Design a cover that spreads the light of an LED strip on a driverless truck's arch, so that people see an even line from behind.

- It lies on the outside of a painted steel post, curved to R2,320 along its length and flat across.
- The post has a slot 16 mm wide and about 972 mm long for the strip. The strip itself, 14 mm wide, hangs on the back of this cover.
- The post's back plate is 139 mm wide, with the slot in its middle.
- The hall is between 20 and 40 °C. The cover must stay on when it grows more than the steel.
- Nothing loads it but a cleaning cloth.

Two posts per truck: 120 a year.

Spreading the light calls for a translucent plastic, and cyan opal acrylic sheet does it in 3 mm. At this volume a mould would not pay. The blank is laser-cut and then curved hot over a form, to R2,320 inside, so that it lies on the post without stress.

It is 26 mm wide and about 997 mm long. That covers the slot by 5 mm along each side and 12 mm at each end, which is the land for bonding. The corners are rounded to 12 mm, nearly a half circle, so there is no sharp corner for a cloth to catch and lift.

Over 20 °C acrylic grows about 58 × 10⁻⁶ × 997 × 20 = 1.2 mm more than steel. Screws would need slots and would show. Elastic acrylic foam tape, 0.6 mm thick, lets the ends move 0.6 mm each way.

The model, in OpenSCAD:

```openscad
// Arch lens.

$fn = 96;
eps = 0.01;

DECK = 1574;
TOP = 2705;
REAR_R = 5000;
CROWN_Z = 1160;
REAR = [REAR_R, CROWN_Z, REAR_R];
POST_REAR = arc_through([y_on(REAR, DECK), DECK], [522, TOP], 2320);
LENS_W = 26;
LENS_T = 3;
ARCH_LIGHT_Z = [1798, 2682];

radius = POST_REAR[2] + LENS_T;
run = run_on(POST_REAR, ARCH_LIGHT_Z[0], ARCH_LIGHT_Z[1]) * radius / POST_REAR[2];
corner_r = LENS_W / 2 - 1;

// Centre (y, z) and radius of an arc that bulges to the rear.
function arc_through(low, high, radius) =
    let (
        chord = norm(high - low),
        rise = sqrt(pow(radius, 2) - pow(chord, 2) / 4) / chord
    )
    [
        (low[0] + high[0]) / 2 + rise * (high[1] - low[1]),
        (low[1] + high[1]) / 2 - rise * (high[0] - low[0]),
        radius
    ];

function y_on(arc, z) = arc[0] - sqrt(pow(arc[2], 2) - pow(z - arc[1], 2));

function slope_on(arc, z) = asin((z - arc[1]) / arc[2]);

function run_on(arc, z0, z1) = arc[2] * (slope_on(arc, z1) - slope_on(arc, z0)) * PI / 180;

function turn(radius, run) = run / radius * 180 / PI;

// A band of rolled sheet. It leaves the origin along x and curls up; run is measured on its outside.
module roll(radius, run, width, thickness) {
    translate([0, 0, radius])
        rotate([90, 90, 0])
            rotate_extrude(angle = turn(radius, run), $fn = 1440)
                translate([radius - thickness, -width / 2])
                    square([thickness, width]);
}

// Moves children from the start of a rolled band to a distance along it.
module along(radius, run) {
    translate([0, 0, radius])
        rotate([0, -turn(radius, run), 0])
            translate([0, 0, -radius])
                children();
}

// The waste outside the two rounded corners of an end that faces -x.
module end_corners(width, thickness, r) {
    for (side = [0, 1])
        mirror([0, side, 0])
            translate([0, 0, -1])
                linear_extrude(thickness + 2)
                    difference() {
                        translate([-eps, width / 2 - r])
                            square(r + eps);
                        translate([r, width / 2 - r])
                            circle(r);
                    }
    // Clears the outermost skin beside the corners.
    for (side = [0, 1])
        mirror([0, side, 0])
            translate([-eps, width / 2 - eps / 2, -1])
                cube([eps * 2, eps, thickness + 2]);
}

module arch_lens() {
    difference() {
        roll(radius, run, LENS_W, LENS_T);
        end_corners(LENS_W, LENS_T, corner_r);
        along(radius, run)
            mirror([1, 0, 0])
                end_corners(LENS_W, LENS_T, corner_r);
    }
}

arch_lens();
```
